Where the flat lead of a model-aircraft servo leaves its case, it must neither chafe, kink nor pull on its solder joints, under engine vibration and rough handling. The lead has three cores of 1.1 mm side by side; the opening is 5.4 wide and 2.8 high, in a wall 1.1 thick, and is split between two housings that screws draw together. Inward from the wall's outer face, a circuit board's edge lies at 2.75, and the floor is 1.9 below the opening's centre; 20,000 are needed a year.

Closing the case can do the clamping if the part is soft and slightly too big for its opening, so it's moulded in NBR rubber.

The neck is 5.7 x 3.1 in a 5.4 x 2.8 opening. The screws squeeze the 2.0 of rubber above and below the lead by 0.3, about a sixth, and that grips the cores. A flange of 6.6 x 3.6 inside and a collar of 6.6 x 4.2 outside trap the wall between them, so a tug on the lead goes into the case. The flange is 1.0 thick and stops 0.6 short of the board.

Outside, the boot runs on to 6.3 and tapers from 5.6 x 3.1 to 5.2 x 2.5. It's most flexible at its tip, which spreads the lead's bend. The slot for the lead is 3.3 x 1.1, straight through, so a flat core can form it and be drawn out lengthwise.

CAD program (FreeCAD, mm):

```python
"""Cable boot. Origin: where the lead passes the case's outer face; it points along +x."""

import math

import FreeCAD as App
import Part
from FreeCAD import Vector

EDGE = 0.3
WALL = 1.1
SLIP = 0.05
BOOT_L = 6.3
BOOT_COLLAR_L = 1.5
BOOT_COLLAR, BOOT_ROOT, BOOT_TIP = (6.6, 4.2), (5.6, 3.1), (5.2, 2.5)
BOOT_NECK, BOOT_FLANGE, BOOT_FLANGE_L, BOOT_CORNER = (5.4, 2.8), (6.6, 3.6), 1, 0.8
BOOT_SQUEEZE = 0.3  # the case screws squeeze the neck's rubber by a sixth, and so clamp the lead
CORE_D = 1.1


def rounded_rectangle(x, width, height, radius):
    """Wire across the x axis, width along y and height along z."""
    y, z = width / 2 - radius, height / 2 - radius
    corners = []
    for i, (cy, cz) in enumerate(((y, z), (-y, z), (-y, -z), (y, -z))):
        angles = [math.radians(90 * i + a) for a in (0, 45, 90)]
        corners.append([Vector(x, cy + radius * math.cos(a), cz + radius * math.sin(a)) for a in angles])
    edges = []
    for i, corner in enumerate(corners):
        edges.append(Part.Arc(*corner).toShape())
        edges.append(Part.LineSegment(corner[2], corners[(i + 1) % 4][0]).toShape())
    return Part.Wire(edges)


collar = Part.Face(rounded_rectangle(0, *BOOT_COLLAR, BOOT_CORNER)).extrude(Vector(BOOT_COLLAR_L, 0, 0))
collar = collar.makeFillet(EDGE, [e for e in collar.Edges if e.CenterOfMass.x > BOOT_COLLAR_L - 0.01])
sections = [
    rounded_rectangle(x, *section, BOOT_CORNER)
    for x, section in ((BOOT_COLLAR_L, BOOT_ROOT), (BOOT_L, BOOT_TIP))
]
sleeve = Part.makeLoft(sections, True, True)

# Neck and inner flange
neck = Part.Face(
    rounded_rectangle(0, *(size + BOOT_SQUEEZE for size in BOOT_NECK), BOOT_CORNER / 4 + BOOT_SQUEEZE / 2)
).extrude(Vector(-WALL - SLIP, 0, 0))
flange = Part.Face(rounded_rectangle(-WALL - SLIP, *BOOT_FLANGE, BOOT_CORNER)).extrude(Vector(-BOOT_FLANGE_L, 0, 0))
boot = collar.multiFuse([sleeve, neck, flange]).removeSplitter()

r = CORE_D / 2
y = 3 * CORE_D / 2 - r
slot = Part.Wire([
    Part.LineSegment(Vector(-BOOT_L, -y, -r), Vector(-BOOT_L, y, -r)).toShape(),
    Part.Arc(Vector(-BOOT_L, y, -r), Vector(-BOOT_L, y + r, 0), Vector(-BOOT_L, y, r)).toShape(),
    Part.LineSegment(Vector(-BOOT_L, y, r), Vector(-BOOT_L, -y, r)).toShape(),
    Part.Arc(Vector(-BOOT_L, -y, r), Vector(-BOOT_L, -y - r, 0), Vector(-BOOT_L, -y, -r)).toShape(),
])
boot = boot.cut(Part.Face(slot).extrude(Vector(2 * BOOT_L, 0, 0)))

result = boot
Part.show(result)
```
